- Supports the pivot of a folding spray boom at the corner of a steel platform.
- Datum: the platform's top, at this part's axis. Under the 2 mm sheet runs a 30 mm square tube.
- A 12 mm steel bracket, 36 wide, stands against the rear face. Its lower edge is 180 up, and it carries the boom's pivot at 260.
- Ahead of the bracket, right above this part, a 25 mm spring washer and a nut turn on the pivot's axis.
- Load: 150 N at the boom's end, 450 mm from the pivot, in any direction, with the boom level or upright.
- 400 a year. It stands in the rain and in spray mist all season.

The worst snag is at the top of the upright boom, 710 mm above the platform: 150 × 0.71 = 107 N m at the foot. Snagged fore and aft when level, the boom twists the post by 67.5 N m. A closed section suits both. A 25 × 25 × 2 tube of S235 bends to about 87 MPa when the pull is square to a wall, and to about 114 MPa at a corner when it is diagonal.

It is sawn 225 mm long. The bracket then overlaps it by 45 mm for welding, and the top ends 22 mm below the spring washer, which needs the space ahead of the bracket.

The top stays open, so rain gets in. A 6 mm hole in the front wall, 7 mm above the platform, lets it out just over the weld. The section that the hole leaves sees a little over 100 MPa on average at its front wall in a straight pull, and about 125 MPa at a front corner in a diagonal one. That is just over half of 235, and it holds. A cap would save the hole but need a weld all round.

The part in CadQuery (millimetres):

```python
"""Boom post."""

import cadquery as cq

PLATFORM_Z = 600
BOOM = 25
BOOM_WALL = 2
BOOM_POST_TOP = 825
POST_DRAIN_D, POST_DRAIN_Z = 6, 7  # lets the rain out of a boom post, just above its weld


def box_tube(width, height, wall, length):
    """A length of rectangular tube along z."""
    outer = cq.Workplane("XY").rect(width, height).extrude(length).edges("|Z").fillet(1.5 * wall)
    inner = (
        cq.Workplane("XY")
        .rect(width - 2 * wall, height - 2 * wall)
        .extrude(length)
        .edges("|Z")
        .fillet(0.5 * wall)
    )
    return outer.cut(inner)


BOOM_FRONT = BOOM / 2

post = box_tube(BOOM, BOOM, BOOM_WALL, BOOM_POST_TOP - PLATFORM_Z)
drain = cq.Workplane("XZ").center(0, POST_DRAIN_Z).circle(POST_DRAIN_D / 2).extrude(-BOOM_FRONT)

result = post.cut(drain)
```
